- A drone propeller's two blades turn on screws that stand in a hub below. This part closes the hub from above and steadies the screws' upper ends.
- It lies on the hub's 49 x 36 mm middle block; datum is the block's centre.
- Four M5 screws on a 31 mm circle clamp it, down into the motor.
- Blade screws: 10 mm shoulders at 43 mm to each side, heads 16 mm across on top. The 20 mm shoulder also has to span a 13.7 mm gap and enter the hub below.
- Each blade pulls outward with 5 kN, shared with the hub, and a spring washer presses up with 240 N.
- 800 a year, used in rain and dust.

Without an upper support, each blade screw would be a cantilever bent by 5 kN. A flat plate is enough to prevent that, so I laser-cut it from 7075-T6 and ream the two 10 mm holes, where fit matters.

It is 4 mm thick. With half the pull, the hole's edge bears 2,500 / (10 x 4) = 63 MPa, and the 26 mm of width left beside it sees 24 MPa. The thickness also leaves 20 - 4 - 13.7 = 2.3 mm of shoulder to locate in the hub.

The outline is a slot shape, 122 mm long and 36 mm wide, with its ends centred on the pivots. That leaves 13 mm of metal round each reamed hole and covers the whole spring washer. Four 5.5 mm holes pass the clamping screws, and there is a 14 mm hole in the middle. Tumbling takes off the cut edges before anodising.

The part in build123d (millimetres):

```python
"""Hub plate."""

import math
from build123d import *

CLEAR = {3: 3.4, 4: 4.5, 5: 5.5, 6: 6.6, 8: 9}
SPIGOT = (14, 28)  # the motor shaft's spigot, diameter and length: the middle hole takes its diameter
HUB_PCD = 31
HUB_W = 36
HUB_PLATE_T = 4
PIVOT_R = 43
PIVOT_HOLE = 10


def sin(a):
    return math.sin(math.radians(a))


def cos(a):
    return math.cos(math.radians(a))


def polar(r, a):
    return (r * cos(a), r * sin(a))


def bolt_circle(pcd):
    return [polar(pcd / 2, a) for a in (45, 135, 225, 315)]


def round_holes(table):
    for d, places in table.items():
        with Locations(*places):
            Circle(d / 2, mode=Mode.SUBTRACT)


with BuildPart() as plate:
    with BuildSketch():
        SlotCenterToCenter(2 * PIVOT_R, HUB_W)
        round_holes({CLEAR[5]: bolt_circle(HUB_PCD), PIVOT_HOLE: [(PIVOT_R, 0), (-PIVOT_R, 0)], SPIGOT[0]: [(0, 0)]})
    extrude(amount=HUB_PLATE_T)

result = plate.part
```
